Two of these uprights form the yoke in which a robot's head nods, 15° each way. Make one part that serves both sides; that is 120 a year.

Datum: the tilt axis and the cheek's inner face. The inner faces are 44 mm apart.

- The foot stands on a plate 88.2 mm below the axis. Two M4 screws come up through it, 34 mm apart, 4 mm from the inner face.
- A bearing, 15 x 24 x 5, goes in from the inner face and must be able to slide.
- On one cheek's outside sits a worm gear motor: boss 13 mm across and 1 mm high on the axis, four M4 threads at ±15 mm across, 13 below and 35 above. The other cheek carries an angle sensor on the lower two positions.
- The head's post, 25.4 mm deep, stands between the cheeks and needs firm stops just past 15°.

A sideways push on the head puts 75 N along the tilt axis, and 480 N up or down at each bearing.

Bearing and motor boss must share one axis, so both are bored in one piece, milled from 6061-T6 flat bar in two set-ups.

The cheek is 8 mm thick and 60 wide. The sideways push bends it at the foot with 75 N x 88 mm = 6.6 N m, about 10 MPa; the 480 N adds 1.

The thickness is shared out from the inside: 5.1 mm for the bearing, which leaves it 0.1 mm to float, then a 21 mm relief that keeps the inner ring free. The last 1.5 mm has a 13.05 mm hole that pilots the motor's boss.

Two holes for pressed 6 mm pins lie 24 mm to each side and 24.8 mm up. Pins through both cheeks meet the post at about 17° and also tie the yoke together.

All holes are symmetrical about the upright middle line, so the same part turns round for the other side. The top ends 7 mm past the upper motor screws.

The part in CadQuery (millimetres):

```python
"""Cheek. Its z is the tilt axis, from the inner face outward; its y points up."""

import cadquery as cq

PLATE = 4.76
LEAD_IN = 0.5
SEAT_PLAY = 0.02  # the thin rings of pan and tilt slide in H7
PIN_GRIP = 0.03
CLEAR = {3: 3.4, 4: 4.5, 5: 5.5, 6: 6.6, 8: 8.4, 10: 10.5}  # screw: its clearance hole
SIDES = (1, -1)  # either side of the upright middle line
B6802 = (15, 24, 5, 17.9)
TILT_Z = 1187
GEAR_Z = 1084
GEAR_W = 10
TURNTABLE_Z = GEAR_Z + GEAR_W
CHEEK_T = 8
CHEEK_W = 60
CHEEK_ABOVE = 42
CHEEK_SCREWS = 34
CHEEK_RELIEF, PILOT_PLAY = (21, 6.5), 0.05  # behind the bearing; the motor's boss is piloted in what is left
WORM_HOLES, TILT_STOP, TILT_PIN, TILT_FLOAT = [(s * 15, z) for z in (-13, 35) for s in SIDES], (24, 24.8), (6, 60), 0.1
WORM_GEAR_MOTOR_BOSS = 13  # diameter of the bush round the shaft

CHEEK_BELOW = TILT_Z - TURNTABLE_Z - PLATE

cheek = (
    cq.Workplane("XY", origin=(0, -CHEEK_BELOW, 0))
    .box(CHEEK_W, CHEEK_ABOVE + CHEEK_BELOW, CHEEK_T, centered=(True, False, False))
)

# the bearing's seat with its lead-in
cheek = (
    cheek.faces("<Z").workplane(origin=(0, 0, 0))
    .hole(B6802[1] + SEAT_PLAY, B6802[2] + TILT_FLOAT)
    .faces("<Z").edges("%CIRCLE").chamfer(LEAD_IN)
)

# relief and pilot
cheek = (
    cheek.faces("<Z").workplane(origin=(0, 0, 0))
    .cboreHole(WORM_GEAR_MOTOR_BOSS + PILOT_PLAY, *CHEEK_RELIEF)
)

# motor screws and stop pins
cheek = (
    cheek.faces(">Z").workplane(origin=(0, 0, 0))
    .pushPoints(WORM_HOLES)
    .hole(CLEAR[4])
    .faces(">Z").workplane(origin=(0, 0, 0))
    .pushPoints([(s * TILT_STOP[0], TILT_STOP[1]) for s in SIDES])
    .hole(TILT_PIN[0] - PIN_GRIP)
)

# screw holes in the lower edge
cheek = (
    cheek.faces("<Y").workplane(origin=(0, 0, CHEEK_T / 2))
    .pushPoints([(s * CHEEK_SCREWS / 2, 0) for s in SIDES])
    .hole(4, 10)
)

result = cheek
```
